This beam closes the right end of a glass lathe's bed, 430 mm from front to rear. The long front and rear beams butt against its inner side, and a 50 mm square leg stands under each end.

Taking the front end, the top and the outer face as datums:
- Two guide-rod supports stand on top at 105 and 355 mm. Each is a standard SK20 with two M6 screws 45 mm apart, on a line 10 mm in from the outer face.
- A feed drive bolts to the outer face with four M6 screws, at 200 and 260 mm, 14 and 38 mm down. Its screw axis runs 40 mm above the top.
- A stop block is welded on top at 261 mm. Its rod runs 16 mm above the top.

If the drive stalls, screw and stop rod pull against each other with 2.7 kN. The ends stay within a hand's reach. Twenty a year, painted with the frame.

The stall is the load to design for. The two forces are equal and opposite, 24 mm apart in height, so they twist the beam with 2.7 kN × 24 mm = 65 N m. A closed section suits that. In 50 × 30 × 3 mm tube the shear is 65,000 / (2 × 47 × 27 × 3), about 9 MPa. The forces also lie 31 mm apart along the beam, which adds at most 84 N m of bending, or about 20 MPa.

The tube stands on edge, so its 50 mm face takes both rows of drive screws. It is S235, sawn to 430 mm and drilled.

Eight M6 rivet nuts carry the supports and the drive, because the 3 mm wall is too thin for a lasting thread. Their countersunk heads leave both faces flat.

The supports' holes are 45 mm apart in each pair, as in the standard SK20. At 42 mm each screw would sit 1.5 mm off, and the support's 6.6 mm hole gives only 0.3 mm.

The ends stay open, so no vent is needed for welding. Their edges are chamfered 0.3 mm, since hands reach them.

The part in OpenSCAD (millimetres):

```openscad
// Right beam. The origin is the middle of the tube; x points to the outer face, y to the rear and z up.

$fn = 96;

TOP = 700;  // top of the bed above the floor
FRONT = -230;
REAR = 200;
BEAM_W = 30;
BEAM_H = 50;
TUBE_WALL = 3;  // wall of all frame tubes
TUBE_R = 4;
BEAM_Z = TOP - BEAM_H / 2;
BED_Y = (FRONT + REAR) / 2;
BED_DEPTH = REAR - FRONT;
ROD_Y = 125;
SK20_THICK = 20;  // standard shaft support SK20
SK20_PITCH = 45;
SCREW_Z = 740;
FEED_PLATE_BOLTS = [for (x = [-30, 30], y = [-54, -78]) [x, y]];  // into the side beam
RIVET_NUT_HOLE = 9;  // M6, countersunk, flush in the frame's tubes
RIVET_NUT_HEAD = 11;
BREAK = 0.3;  // chamfer on the sawn and laser-cut edges that a hand meets
eps = 0.01;

module rectangle_rounded(w, h, r) {
    hull()
        for (x = [-1, 1], y = [-1, 1])
            translate([x * (w / 2 - r), y * (h / 2 - r)])
                circle(r);
}

// The tube's outline, moved outwards by grow
module outside(grow = 0) {
    rectangle_rounded(BEAM_W + 2 * grow, BEAM_H + 2 * grow, TUBE_R + grow);
}

module inside(grow = 0) {
    rectangle_rounded(BEAM_W - 2 * TUBE_WALL + 2 * grow,
                      BEAM_H - 2 * TUBE_WALL + 2 * grow,
                      TUBE_R - TUBE_WALL + grow);
}

// Tube along z; its open ends have their edges broken
module tube(length) {
    difference() {
        hull() {
            linear_extrude(length - 2 * BREAK, center = true) outside();
            linear_extrude(length, center = true) outside(-BREAK);
        }
        linear_extrude(length + 2 * eps, center = true) inside();
        for (end = [0, 1])
            mirror([0, 0, end])
                hull() {
                    translate([0, 0, length / 2 - 2 * BREAK])
                        linear_extrude(BREAK) inside();
                    translate([0, 0, length / 2 + eps])
                        linear_extrude(eps) inside(BREAK + eps);
                }
    }
}

// Hole for a rivet nut, from the tube's face along z
module rivet_nut() {
    sink = (RIVET_NUT_HEAD - RIVET_NUT_HOLE) / 2;
    translate([0, 0, -eps]) {
        cylinder(d = RIVET_NUT_HOLE, h = TUBE_WALL + 2 * eps);
        cylinder(r1 = RIVET_NUT_HEAD / 2 + eps, r2 = RIVET_NUT_HOLE / 2, h = sink + eps);
    }
}

module support_holes(x) {
    for (y = [-ROD_Y, ROD_Y], side = [-1, 1])
        translate([x, y + side * SK20_PITCH / 2 - BED_Y, BEAM_H / 2])
            rotate([180, 0, 0])
                rivet_nut();
}

module feed_plate_holes() {
    for (bolt = FEED_PLATE_BOLTS)
        translate([BEAM_W / 2, bolt[0] - BED_Y, SCREW_Z + bolt[1] - BEAM_Z])
            rotate([0, -90, 0])
                rivet_nut();
}

difference() {
    rotate([90, 0, 0]) tube(BED_DEPTH);
    support_holes((BEAM_W - SK20_THICK) / 2);
    feed_plate_holes();
}
```
